A spring clip grips an M8 rod; this piece links the clip to a trunking frame bolted on below. Heights are from the underside, where the frame bears, and depths from the rear face.
- Load: 981 N, from the frame's bolt to the clip.
- Clip: flat back 26 × 18 mm, 0.7 mm thick, centred 127 mm up. It has two upright slots, 3.9 × 10.4 mm, with outer edges 19.6 mm apart, and must be free to bow 0.2 mm.
- Rod: axis 8.8 mm deep. Its end may come down to 14 mm and should be visible from behind.
- Bolt: M8, 10.7 mm deep, in a loose tapped plate 29 × 16 × 5 mm that must not turn.
- Frame: top 23 mm wide, with sides 8.5 mm deep, to be kept square.
- Punches no narrower than the sheet is thick.
- Indoor use; 30,000 a year.

The bolt pulls 8 mm in front of any fold at the rear. A plain folded foot in 1.5 mm S355MC, the cold-forming grade, would see 981 × 8 / (26 × 1.5² / 6) = 800 MPa. I therefore stamp a channel, 33 mm wide, whose foot has a 5 mm tenon each side, staked into the cheeks.

The cheeks stand 30 mm apart inside, so the tapped plate can turn only about 4°. Lips folded in from their lower edges leave 0.3 mm each side of the frame.

Two 10 mm tabs, cut from the web, pass through the clip's slots and curl outward through 270°, stopping 0.2 mm above its back. The gaps above and below them are 1.6 mm, wide enough for the punch. The web closes again above the tabs, which keeps the flanges from spreading.

A 10 × 60 mm slot shows the rod's end over the upper part of its travel.

The part in FreeCAD (millimetres):

```python
"""Hanger channel. A channel whose foot is tenoned into its cheeks and whose tabs curl over the clip. Origin: under the back of the foot. The stirrup is the frame bolted on below."""

import math
import FreeCAD as App
import Part
from FreeCAD import Vector

T, R = 1.5, 1.2  # thickness of stirrup and channel, and the inside radius of their bends
RO = R + T
K = 0.38  # the neutral fibre of a tight bend, in thicknesses from its inside
CORNER = T / 2  # radius of punched corners
RELIEF = 0.8  # open corners reach this far past their bends
STIRRUP_W = 23
BOLT_HOLE = 9
CHANNEL_W, CHANNEL_H = 33, 132
FLANGE, FLANGE_R = 12, 2
BEND_BEVEL, FLANGE_BEVEL = 2.1, 9  # fall of the top edge at the end of the bend, and of the flange
CHEEK, CHEEK_H, CHEEK_RISE, CHEEK_DROP, CHEEK_FROM = 20, 17.5, 1.5, 7, 6.5
LIP_PLAY = 0.3
FOOT_W = 29
TENON_W, TENON_AT, MORTISE_W = 5, 13, 8
TENON_PLAY = 0.3  # above and below a tenon while the cheek folds over it; its end is then staked to fill this
SIGHT_W, SIGHT_L, SIGHT_AT = 10, 60, 76
TAB_W, TAB_ROOT, TAB_CURL = 10, 9.8, 270
TAB_PLAY = 0.2  # the clip's back bows so far under the tabs when it is pinched
TAB_GAP = 1.6  # cut round the tabs
CROWN_H, CROWN_R = 7, 3  # the web closes above the tabs, so that the flanges cannot spread
BOLT_AT = 35.5  # from the stirrup's back
PLATE_D = 16
CLIP_T = 0.7
CHANNEL_WEB = CHANNEL_W / 2 - RO
CHANNEL_NECK, CHANNEL_ROOT = CHANNEL_WEB - RELIEF, RO + RELIEF
CHANNEL_AT = BOLT_AT - PLATE_D / 2 - RO
FOOT_D, LIP_Z = RO + PLATE_D, RO - CHEEK_DROP
LIP_L, TAB_TIP = CHANNEL_WEB - STIRRUP_W / 2 - LIP_PLAY, R - CLIP_T - TAB_PLAY
MORTISE_H = T + 2 * TENON_PLAY
CHANNEL_FLANGE = [(RO, CHANNEL_ROOT), (CHEEK_FROM, CHANNEL_ROOT, CORNER), (CHEEK_FROM, LIP_Z), (CHEEK, LIP_Z),
                  (CHEEK, CHEEK_H, FLANGE_R), (FLANGE, CHEEK_H + CHEEK_RISE, FLANGE_R),
                  (FLANGE, CHANNEL_H - FLANGE_BEVEL, FLANGE_R), (RO, CHANNEL_H - BEND_BEVEL)]
UNDER_TAB = [(TAB_ROOT + RELIEF, CHANNEL_H - TAB_W - gap, CORNER) for gap in (TAB_GAP, 0)]
OVER_TAB = [(TAB_ROOT + RELIEF, CHANNEL_H + gap, CORNER) for gap in (0, TAB_GAP)]
CROWN = [(CHANNEL_NECK, CHANNEL_H + CROWN_H, CROWN_R), (CHANNEL_NECK, CHANNEL_H, CORNER)]
WEB = App.Placement(Vector(0, 0, 0), App.Rotation(0, 0, 90))  # width, height
SIDE = App.Placement(Vector(CHANNEL_W / 2, 0, 0), App.Rotation(-90, 0, 90))  # depth, height
FOOT = App.Placement(Vector(0, 0, T), App.Rotation(0, 0, 180))  # width, depth


def both_sides(half):
    """The whole outline from its right half."""
    return [*half, *[(-x, *rest) for x, *rest in reversed(half)]]


def panel(place, corners, t=T):
    """A flat of sheet on the placement; a corner is (x, y) or (x, y, radius), and the first is sharp."""
    points = [Vector(corner[0], corner[1], 0) for corner in corners]
    edges, last = [], points[0]
    for corner, before, point, after in zip(corners[1:] + corners[:1], points,
                                            points[1:] + points[:1], points[2:] + points[:2]):
        start = end = point
        if len(corner) == 3:
            radius = corner[2]
            back, on = (before - point).normalize(), (after - point).normalize()
            half = back.getAngle(on) / 2
            start = point + back * (radius / math.tan(half))
            end = point + on * (radius / math.tan(half))
            middle = point + (back + on).normalize() * (radius / math.sin(half) - radius)
        if (start - last).Length > 1e-6:  # neighbouring radii can use up a side
            edges.append(Part.makeLine(last, start))
        if len(corner) == 3:
            edges.append(Part.Arc(start, middle, end).toShape())
        last = end
    flat = Part.Face(Part.Wire(edges)).extrude(Vector(0, 0, t))
    return flat.transformed(place.toMatrix())


def fold(place, start, end, angle=90, r=R, t=T):
    """A bend to the left of the line from start to end, and the placement in which the sheet runs on."""
    start, end = Vector(start[0], start[1], 0), Vector(end[0], end[1], 0)
    along = end - start
    turn = App.Rotation(Vector(0, 0, 1), math.degrees(math.atan2(along.y, along.x)))
    edge = place * App.Placement((start + end) * 0.5, turn)
    x = along.Length / 2
    section = Part.Face(Part.makePolygon([Vector(-x, 0, 0), Vector(x, 0, 0), Vector(x, 0, t), Vector(-x, 0, t),
                                          Vector(-x, 0, 0)]))
    centre = Vector(0, 0, r + t)
    bend = section.revolve(centre, Vector(1, 0, 0), angle)
    beyond = edge * App.Placement(Vector(0, 0, 0), App.Rotation(Vector(1, 0, 0), angle), centre)
    return bend.transformed(edge.toMatrix()), beyond


def slot(length, width, t=T):
    """A round-ended slot along x, centred on the origin."""
    x, r = (length - width) / 2, width / 2
    edges = [Part.LineSegment(Vector(-x, -r, 0), Vector(x, -r, 0)),
             Part.Arc(Vector(x, -r, 0), Vector(x + r, 0, 0), Vector(x, r, 0)),
             Part.LineSegment(Vector(x, r, 0), Vector(-x, r, 0)),
             Part.Arc(Vector(-x, r, 0), Vector(-x - r, 0, 0), Vector(-x, -r, 0))]
    return Part.Face(Part.Wire([edge.toShape() for edge in edges])).extrude(Vector(0, 0, t))


def tongue(width, length):
    """The outline of a straight leg with rounded corners."""
    return both_sides([(width / 2, 0), (width / 2, length, CORNER)])


def foot(staked):
    """Half of the channel's foot, as (x, depth); a tenon stands proud of its cheek until it is staked."""
    side, end = FOOT_W / 2, CHANNEL_W / 2 + (0 if staked else 2 * TENON_PLAY)
    near, far = TENON_AT - TENON_W / 2, TENON_AT + TENON_W / 2
    corners = [(CHANNEL_NECK, CHANNEL_ROOT), (side, CHANNEL_ROOT), (side, near), (end, near), (end, far), (side, far), (side, FOOT_D)]
    return [(*corner, CORNER) for corner in corners]


staked = True

curl = TAB_CURL if staked else 90
top, root, neck = (CHANNEL_WEB, CHANNEL_H), (CHANNEL_WEB, CHANNEL_ROOT), (CHANNEL_NECK, RO)
tab_edge = (TAB_ROOT, CHANNEL_H - TAB_W), (TAB_ROOT, CHANNEL_H)
web = panel(WEB, [(0, UNDER_TAB[0][1]), *UNDER_TAB, *tab_edge, *OVER_TAB, (0, OVER_TAB[1][1]), (0, CROWN[0][1]),
                  *CROWN, top, root, (CHANNEL_NECK, CHANNEL_ROOT, CORNER), neck, (0, RO)])
tip = TAB_TIP + math.radians(TAB_CURL - curl) * (R + K * T)
tab, tab_end = fold(WEB, *tab_edge, curl)
tab_tip = panel(tab_end, both_sides([(TAB_W / 2, 0), (TAB_W / 2, tip)]))

side_bend, _ = fold(WEB, top, root)
centre = Vector(CHANNEL_WEB, -RO, CHANNEL_H - BEND_BEVEL)
# the top edge winds down round the bend
inner, outer = [Part.makeHelix(4 * BEND_BEVEL, BEND_BEVEL, radius).Edges[0] for radius in (R / 2, 2 * RO)]
bevel = Part.makeRuledSurface(inner, outer).extrude(Vector(0, 0, 2 * BEND_BEVEL))
side_bend = side_bend.cut(bevel.translated(centre))

cheek = panel(SIDE, CHANNEL_FLANGE)
lip_bend, lip_end = fold(SIDE, (CHEEK, LIP_Z), (CHEEK_FROM, LIP_Z))  # keeps the stirrup square
lip = panel(lip_end, tongue(CHEEK - CHEEK_FROM, LIP_L))
mortise = slot(MORTISE_W, MORTISE_H)
if staked:  # the tenon's upset end
    mortise = mortise.cut(Part.makeBox(TENON_W, MORTISE_H, T, Vector(-TENON_W / 2, -MORTISE_H / 2, 0)))
mortise_at = SIDE * App.Placement(Vector(TENON_AT, T / 2, 0), App.Rotation())
cheek = cheek.cut(mortise.transformed(mortise_at.toMatrix()))

foot_bend, _ = fold(WEB, neck, (0, RO))
sole = panel(FOOT, [(0, RO), neck, *foot(staked), (0, FOOT_D)])

half = web.multiFuse([tab, tab_tip, side_bend, cheek, lip_bend, lip, foot_bend, sole]).removeSplitter()
channel = half.fuse(half.mirror(Vector(0, 0, 0), Vector(1, 0, 0))).removeSplitter()

# shows the rod's end
sight_at = WEB * App.Placement(Vector(0, SIGHT_AT, 0), App.Rotation(Vector(0, 0, 1), 90))
channel = channel.cut(slot(SIGHT_L, SIGHT_W).transformed(sight_at.toMatrix()))
channel = channel.cut(Part.makeCylinder(BOLT_HOLE / 2, T, Vector(0, CHANNEL_AT - BOLT_AT, 0)))

result = channel
Part.show(result)
```
